A position sensor on the fixed rear wall of a lifting head reads the field of a small magnet that travels up and down with a carriage plate. Please design what holds the magnet.

Measure x from the carriage plate's front face toward the wall, and y sideways from its centre line. The plate is 18 mm thick. Its lower edge has two M4 threads, 11 mm deep, at x = 9 and y = -29 and -43. The magnet is 22 mm in x, 28 mm in y and 10 mm high, with two 4.5 mm holes 16 mm apart in y. Its centre belongs at x = 31, y = -85, which leaves 3 mm to the sensor's face at x = 45.

A guide rail runs down the centre line, 34 mm wide, with its face at x = 37. Nothing may touch it over the 350 mm stroke. The magnet weighs 15 g. Quantity: 60 a year.

The sensor reads a magnetic field, so the arm is aluminium, which does not draw that field aside as steel would. The load is only 15 g, so a flat piece of 38.1 × 6.35 mm bar is ample. It is sawn to 78 mm, drilled and tapped, with no bends or milling.

The bar lies flat under the carriage plate's lower edge. Two 4.5 mm holes match the plate's threads. Two M4 threads right through the bar, at y = -77 and -93, take the magnet from below; 6.35 mm of aluminium is enough thread for so light a part.

The inner end stops at y = -22. The rail's side is at y = -17, so 5 mm stays free, which matters because the bar reaches x = 38.1, past the rail's face. The outer end is at y = -100, just beyond the magnet. The bar's edge stands 6.9 mm from the sensor, so the magnet is the nearest thing to it.

The model, in OpenSCAD:

```openscad
// Magnet arm.

$fn = 96;

M4 = 4;
M4_CLEAR = 4.5;

T6 = 6.35;
YOKE_PLATE_T = 18;
GUIDE_H = 48;
TRACK_Y = -85;
TRACK_H = 21;
MAGNET_GAP = 3;
MAGNET_W = 22;
MAGNET_PITCH = 16;
ARM_W = 38.1;
ARM_Y = [TRACK_Y - 15, -22];
ARM_HOLES = [for (y = [-43, -29]) [YOKE_PLATE_T / 2, y]];
MAGNET_X = YOKE_PLATE_T + GUIDE_H - TRACK_H - MAGNET_GAP - MAGNET_W / 2;
MAGNET_TAPS = [for (side = [-1, 1]) [MAGNET_X, TRACK_Y + side * MAGNET_PITCH / 2]];

eps = 0.01;

// Cuts holes through the plate; threads are plain at their major diameter.
module drill(d, places) {
    for (at = places)
        translate([at[0], at[1], -T6 - eps])
            cylinder(d = d, h = T6 + 2 * eps);
}

difference() {
    translate([0, ARM_Y[0], -T6])
        cube([ARM_W, ARM_Y[1] - ARM_Y[0], T6]);
    drill(M4_CLEAR, ARM_HOLES);
    drill(M4, MAGNET_TAPS);
}
```
